- Locks the bottom nut of a hi-hat clutch so that vibration can't loosen it.
- Datum: the zinc seat it bears on, square to the bolt.
- The seat is sunk in a recess about 10.4 mm wide.
- Beyond the seat: a 5.5 mm clearance hole, then from 4 mm a steel insert with an M5 thread 6 mm deep and a drilled hole to 11.2 mm from the seat.
- Turned with a drum key for a 5 mm square; the player has no other tool.
- Torque up to 3 N·m, with the zinc under no more than about 100 MPa.
- Sweat and spilled drinks.
- Quantity: 6,000 a year.

An M5 thread at 3 N·m pulls with 3/(0.2 × 0.005) = 3,000 N. Over the thread's 14.2 mm² that is about 210 MPa, an easy load for 23MnB4 hardened to class 8.8. The bolt is cold-headed in two blows, thread-rolled and nickel-plated.

Zinc sets the collar's size. At 9.2 mm across it bears on 43 mm² round the clearance hole, which gives 70 MPa, and it still turns freely in the recess. The collar is 1.2 mm thick.

The head stands 11 mm from the seat. Its last 7 mm are a 5 mm square with slightly rounded corners, for the drum key. The shank is 8.8 mm long: 4 mm to reach the insert and 4.8 mm inside it, well short of the hole's bottom. A chamfered tip helps it start.

The part in FreeCAD (millimetres):

```python
"""Key bolt. The collar bears on z = 0, the shank points to +z."""

import FreeCAD as App
import Part
from FreeCAD import Vector

M4, M5, M6 = 4, 5, 6
PITCH = {M4: 0.7, M5: 0.8, M6: 1}
ALLOWANCE = 0.09  # the pitch diameters of male threads are made this much under size, and are class 2A or 6g once plated
KEY_L = 8.8
KEY_COLLAR_D, KEY_COLLAR = 9.2, 1.2  # in the recess
KEY_HEAD, KEY_SQUARE, KEY_FLATS, KEY_CORNERS = 11, 5, 7, 6.8  # the 5 mm square of a drum key


def turned(*points):
    """A revolve about z from its (radius, z) corners."""
    corners = [Vector(x, 0, z) for x, z in points]
    profile = Part.Face(Part.makePolygon(corners + corners[:1]))
    return profile.revolve(Vector(0, 0, 0), Vector(0, 0, 1), 360)


def blank_d(d):
    """The shank on which a thread is rolled."""
    return d - 0.65 * PITCH[d] - ALLOWANCE


r, corner = M5 / 2, KEY_CORNERS / 2
head = turned((0, -KEY_HEAD), (corner - 1, -KEY_HEAD), (corner, 0.8 - KEY_HEAD), (corner, -KEY_COLLAR), (0, -KEY_COLLAR))
square = Part.makeBox(KEY_SQUARE, KEY_SQUARE, KEY_FLATS, Vector(-KEY_SQUARE / 2, -KEY_SQUARE / 2, -KEY_HEAD))
flats = Part.makeCylinder(KEY_CORNERS, KEY_FLATS, Vector(0, 0, -KEY_HEAD)).cut(square)
collar = Part.makeCylinder(KEY_COLLAR_D / 2, KEY_COLLAR, Vector(0, 0, -KEY_COLLAR))
shank = turned((0, 0), (blank_d(M5) / 2, 0), (blank_d(M5) / 2, 1), (r, 1), (r, KEY_L - 0.6), (r - 0.6, KEY_L), (0, KEY_L))

result = head.cut(flats).fuse(collar).fuse(shank).removeSplitter()
Part.show(result)
```
